Site cables meet the leads of a conveyor drum motor in this box. It sits on the end of the fixed shaft, 55 mm in diameter and 28 mm long, beyond a step that is the datum. The shaft has an O-ring at 22 mm and, at 10 mm, two flats 26.5 mm from its axis, one facing down and one to the rear, for M8 x 20 set screws. A bracket ends 4 mm before the step. The lead gland on the shaft's end reaches 55 mm. The terminal board, 106 x 40 mm, takes two M5 screws 94 mm apart, and its studs rise 28 mm from its base. Wanted on the front are M32 x 1.5 and M16 x 1.5 entries, whose plugs have 37 and 19 mm heads; inside, two M6 earth screws; on top, 83.5 mm from the step and 57° apart, holes for the two 2 mm pins of a rating plate 0.5 mm thick. A 160 mm cover closes the box with four M6 screws on a 134 mm circle. It must resist dust and water jets to IP66; 600 are made yearly.

A hollow body with bosses at several heights suits sand casting round a core, and 600 a year pay for the pattern. Grey iron takes the threads directly. The wall is 7.5 mm at the rim and thickens with the draft below it.

The neck is 98 mm across. That leaves 21.5 mm of metal round the shaft, and 20.5 mm in the relief for the O-ring, so the 20 mm set screws sink below its surface. They sit between the neck's end and the O-ring, so water that follows their threads cannot reach the inside while the O-ring is whole. As the box slides on, though, the O-ring must pass the sharp mouths of both threads. It is 56 mm across, so in a plain 55 mm bore it would press on them by 0.5 mm all round, and they could cut it. The bore is therefore relieved to 57 mm in diameter from 5 to 15 mm, which clears the ring by 0.5 mm all round and reaches 1 mm past the threads at each end. A taper 3 mm long leads the ring back into the 55 mm bore, and a 1 mm slope at the front spares it a square edge when the box goes on or comes off. Ahead of that slope, from 3 to 4 mm, the bore still bears on the shaft, so the set screws press between two lands and do not tip the box.

The board's bosses stand at 76 mm, which gives the leads 21 mm above the gland to spread. The studs then end at 104 mm, and the rim at 111 mm clears them by 7.

The entries need a flat face, milled 73 mm from the axis, with at least 10 mm of wall behind it for their threads. Their centres are 32 mm apart, so the plug heads clear each other by 4 mm. The flat stops 5 mm below the rim, which stays round for the cover.

CAD program (build123d, mm):

```python
"""Terminal box. z = 0 is the shaft's step, and z runs outward along the shaft; in use x points up and y to the front."""

from math import hypot, radians, tan
from build123d import *

EDGE = 1
DRAFT = tan(radians(1))
CAST_FILLET = 3
PITCH = {5: 0.8, 6: 1, 8: 1.25, 10: 1.5, 12: 1.75, 16: 2}  # ISO 261 coarse
BOX_L = 111
BOX_D = 162
BOX_NECK_D = 98
BOX_NECK_L = 21
BOX_CONE_L = 39
BOX_BLEND = 12
BOX_WALL = 7.5
BOX_SEAT_D = 55
BOX_SEAT_L = 28
BOX_RELIEF = (57, 5, 15)  # diameter, from, to; here the O-ring, 56 across, passes the set screws' threads
SET_SCREW_Z = 10
SET_SCREW_ANGLES = (180, 270)
BOX_FLAT, BOX_FLAT_WALL, BOX_RIM_W, ENTRY_Z = 73, 10, 5, 81
POWER_ENTRY, SIGNAL_ENTRY = (32, 37, -11), (16, 19, 21)  # EN 60423, pitch 1.5: thread, plug head, height over the axis
PLATE_Z = 65.5
PLATE_W = 36
PLATE_T = 0.5
PLATE_PIN_ANGLE = 28.5
PLATE_PIN_HOLE = (2, 6)
POSTS = 4
POST_CIRCLE = 134
BOARD_Z = 76
BOARD_SPAN = 94
BOSS_D = 16
EARTH_R, EARTH_ANGLE, EARTH_SPREAD, EARTH_Z, EARTH_BOSS_R, EARTH_BOSS_W = 62, 270, 7.5, 85, 66, 32  # two M6
EARTH_ANGLES = (EARTH_ANGLE + EARTH_SPREAD, EARTH_ANGLE - EARTH_SPREAD)  # of the motor's lead and of the supply's
DOWN = (Align.CENTER, Align.CENTER, Align.MAX)
CUT = Mode.SUBTRACT
OUTWARD = Rot(0, 90, 0)  # lays a piece's z along the radius


def around(r, angles, z=0, facing=Location()):
    """Places on a circle about z."""
    return [Rot(0, 0, angle) * Pos(r, 0, z) * facing for angle in angles]


def evenly(count, first=0):
    return [first + 360 * k / count for k in range(count)]


def outline(*corners, plane=Plane.XZ, zero=0):
    """A closed outline through (r, z) corners, with z counted from zero. A third number rounds the corner, or chamfers it if negative."""
    with BuildSketch(plane) as sketch:
        with BuildLine():
            Polyline(*[(c[0], c[1] - zero) for c in corners], close=True)
        make_face()
        for r, z, size in (c for c in corners if len(c) == 3):
            corner = sketch.vertices().sort_by_distance((r, z - zero, 0))[0]
            fillet(corner, size) if size > 0 else chamfer(corner, -size)
    return sketch.sketch


def drilled(d, depth):
    """A blind hole from z = 0 downward, with the drill's point."""
    with BuildPart() as hole:
        revolve(outline((0, 0), (d / 2, 0), (d / 2, -depth), (0, -depth - 0.3 * d)), Axis.Z)
    return hole.part


def tapped(d, depth):
    """A blind thread from z = 0 downward, drilled three pitches deeper."""
    core = drilled(round(d - PITCH[d] + 0.01, 1), depth + 3 * PITCH[d])
    with BuildPart() as hole:
        add(core)
        Cylinder(d / 2, depth, align=DOWN)
    return hole.part


def box_radius(z):
    return BOX_D / 2 - (BOX_L - z) * DRAFT


def entry_place(entry, out=0):
    """On the box's flat, with z pointing out of it."""
    return Pos(entry[2], BOX_FLAT + out, ENTRY_Z) * Rot(-90, 0, 0)


PLATE_PINS = around(box_radius(PLATE_Z + PLATE_W / 2) + PLATE_T, (-PLATE_PIN_ANGLE, PLATE_PIN_ANGLE), PLATE_Z + PLATE_W / 2, OUTWARD)
POST_ANGLES = evenly(POSTS, 180 / POSTS)
POST_BOSSES, BOARD_BOSSES = (POST_CIRCLE / 2, POST_ANGLES, BOX_L), (BOARD_SPAN / 2, evenly(2), BOARD_Z)  # radius, angles, top
BOX_BOSSES = (*POST_BOSSES, BOSS_D), (*BOARD_BOSSES, BOSS_D), (EARTH_BOSS_R, [EARTH_ANGLE], EARTH_Z, EARTH_BOSS_W)
BOX_THREADS = (around(*POST_BOSSES), 6, 16), (around(*BOARD_BOSSES), 5, 12), (around(EARTH_R, EARTH_ANGLES, EARTH_Z), 6, 13)  # places, thread, its depth
SET_THREADS = around(BOX_NECK_D / 2, SET_SCREW_ANGLES, SET_SCREW_Z, OUTWARD)


def box_room(stock=0):
    """The cored inside of the box, with stock on its bosses."""
    floor, rim, wall_r = BOX_CONE_L + 5, BOX_L + stock, BOX_D / 2 - BOX_WALL
    with BuildPart() as room:
        revolve(outline((0, 0), (wall_r - 2 * DRAFT * BOX_L, 0), (wall_r + 2 * DRAFT * stock, rim), (0, rim)).rotate(Axis.Z, 90), Axis.Z)
        with BuildSketch(Plane.XY.offset(rim)):  # the wall behind the flat
            with Locations((0, BOX_FLAT - BOX_FLAT_WALL)):
                Rectangle(BOX_D, BOX_D, align=(Align.CENTER, Align.MIN))
        extrude(amount=-rim, taper=-1.5, mode=CUT)
        for r, angles, top, width in BOX_BOSSES:
            with BuildSketch(Plane.XY.offset(top + stock)):  # each is tied to the wall
                with Locations(*around(r + BOX_D / 4, angles)):
                    SlotCenterToCenter(BOX_D / 2, width)
            extrude(amount=-rim, taper=-1.5, mode=CUT)
        split(bisect_by=Plane.XY.offset(BOX_SEAT_L - 1))
        fillet([edge for edge in room.edges() if abs((edge % 0.5).Z) > 0.9 and hypot((edge @ 0.5).X, (edge @ 0.5).Y) > wall_r - 3], CAST_FILLET)
        revolve(outline((0, BOX_SEAT_L), (BOX_NECK_D / 2 - 5, BOX_SEAT_L, 4), (wall_r, floor + 1), (BOX_D, floor + 1), (BOX_D, 0), (0, 0)), Axis.Z, mode=CUT)
        fillet(room.edges(Select.NEW), 2)
    return room.part


def terminal_box_section(stock=0):
    neck_r, bore_r, (relief_d, start, end) = BOX_NECK_D / 2, BOX_SEAT_D / 2, BOX_RELIEF
    relief = [(bore_r, end + 3), (relief_d / 2, end), (relief_d / 2, start), (bore_r, start - 1)]  # sloped at both ends, to spare the O-ring
    bore = [(0, BOX_L + stock), (0, -stock)] if stock else [(bore_r, BOX_L), *relief, (bore_r, 3), (bore_r + 1, 0)]
    rim = (BOX_D / 2 + stock * DRAFT, BOX_L + stock) if stock else (BOX_D / 2, BOX_L, -EDGE)
    return outline((neck_r - stock * DRAFT, -stock, -EDGE), (neck_r + 0.5, BOX_NECK_L, BOX_BLEND), (box_radius(BOX_CONE_L), BOX_CONE_L, 4), rim, *bore)


room, pin_hole, threads = box_room(), drilled(*PLATE_PIN_HOLE), [(tapped(d, depth), places) for places, d, depth in BOX_THREADS]
with BuildPart() as box:
    revolve(terminal_box_section(), Axis.Z)
    add(room, mode=CUT)
    with Locations((0, BOX_FLAT, 0)):
        Box(BOX_D, BOX_D, BOX_L - BOX_RIM_W, align=(Align.CENTER, Align.MIN, Align.MIN), mode=CUT)
    for entry in (POWER_ENTRY, SIGNAL_ENTRY):
        with Locations(entry_place(entry)):
            Cylinder(entry[0] / 2, 2 * BOX_FLAT_WALL, align=DOWN, mode=CUT)
    with Locations(*SET_THREADS):
        Cylinder(8 / 2, BOX_NECK_D, mode=CUT)
    for thread, places in threads:
        with Locations(*places):
            add(thread, mode=CUT)
    with Locations(*PLATE_PINS):
        add(pin_hole, mode=CUT)

result = box.part
```
